In a small centrifuge this slider tells a microswitch that the lid is shut, and lifts the lid when its latch lets go. It moves along y; sizes in mm from the rotor axis and, for height, from its own centreline.

- Front: a window in a wall whose inside is at y −68.9. It is 5.84 square there and widens outward by 0.6° a side. The wall must stop the slider outward.
- The lid's edge comes down in front of the wall to 1.5 below the centreline, with its inner corner at y −72.7. That is with the lid pressed right down; latched, it rests 0.6 higher.
- Rear: a 3.7 guide hole in a wall from y −50 to −47.6.
- Spring: 4.8 outside, 3.9 inside, free length 25, seated at y −67 and −50, 3 to 4 N.
- The switch's hole line is at y −34.2. The slider's end must be over 10.6 from it when free, and under 8.6 with the lid shut.
- The lid needs 1 N to rise.
- It slides dry, with condensation about.
- Yearly need: 30,000.

Dry sliding on plastic, thousands of times, suits acetal, and the small shape with a ramp suits injection moulding.

The nose is 5.4 mm square, 0.22 mm free on each side of its window. Its 45° ramp turns the lid's descent into equal travel inward. The same slope works backward: with friction of 0.2 on the ramp and under the nose in its window, the spring's 3 N still lifts with 3 × 0.8 / (1.2 + 0.2 × 0.8) = 1.8 N, well over the 1 N that the lid needs.

Two ears widen the body to 9 mm behind the wall and stop it outward. The spring bears on the body's back face, round a 3.4 mm tail that also runs in the guide hole.

The tail ends at y −45.3, which is 11.1 mm from the switch's hole line when free. A lid pressed right down pushes it in by about 3.7 mm, to 7.4. Latched, the lid rests 0.6 higher and holds it at 8, which is 0.6 inside the limit of 8.6. Free and latched, it is clear of the switching points. A pocket under the nose thins its thickest part.

CAD program (CadQuery, mm):

```python
"""Plunger. The lid's edge rides its 45 degree ramp; when the latch lets go, the ramp lifts the lid by about 3.
Its tail stands 11.1 from the switch's holes when free, 8 when the lid is latched, and 7.4 under the hand."""

import cadquery as cq

WALL = 2.2
DECK_FOOT, DECK_KNEE = (71.5, 25), (70.7, 50.5)
NOSE = 5.4
NOSE_Z = 36
NOSE_RAMP_Y = -72.3
NOSE_SEAT_Y = -67
TAIL_D = 3.4
TAIL_END_Y = -45.3
TAIL_ROUND = 1.4


def deck_r(z):
    """Outside radius, about the rotor axis, of the wall with the window. Here z counts from the bench, and the slider's centreline is at NOSE_Z."""
    (r0, z0), (r1, z1) = DECK_FOOT, DECK_KNEE
    return r0 + (r1 - r0) * (z - z0) / (z1 - z0)


half, ears = NOSE / 2, -(deck_r(NOSE_Z + NOSE / 2) - WALL - 0.15)

nose = (
    cq.Workplane("YZ")
    .polyline([
        (NOSE_SEAT_Y, -half),
        (NOSE_SEAT_Y, half),
        (NOSE_RAMP_Y, half),
        (NOSE_RAMP_Y - NOSE + 0.6, 0.6 - half),
        (NOSE_RAMP_Y - NOSE + 0.6, -half),
    ])
    .close()
    .extrude(half, both=True)
)
crossbar = cq.Workplane("XY", origin=(0, (ears + NOSE_SEAT_Y) / 2, 0)).box(NOSE + 3.6, NOSE_SEAT_Y - ears, NOSE)
pocket = cq.Workplane("XY", origin=(0, NOSE_RAMP_Y + 1, -half)).box(
    NOSE - 2.8, 3, half - 0.1, centered=(True, True, False)
)
tail = (
    cq.Workplane("XY")
    .moveTo(0, NOSE_SEAT_Y)
    .lineTo(TAIL_D / 2, NOSE_SEAT_Y)
    .lineTo(TAIL_D / 2, TAIL_END_Y - TAIL_ROUND)
    .tangentArcPoint((TAIL_D / 2 - TAIL_ROUND, TAIL_END_Y), relative=False)
    .lineTo(0, TAIL_END_Y)
    .close()
    .revolve(360, (0, 0, 0), (0, 1, 0))
)

result = nose.union(crossbar).cut(pocket).union(tail)
```
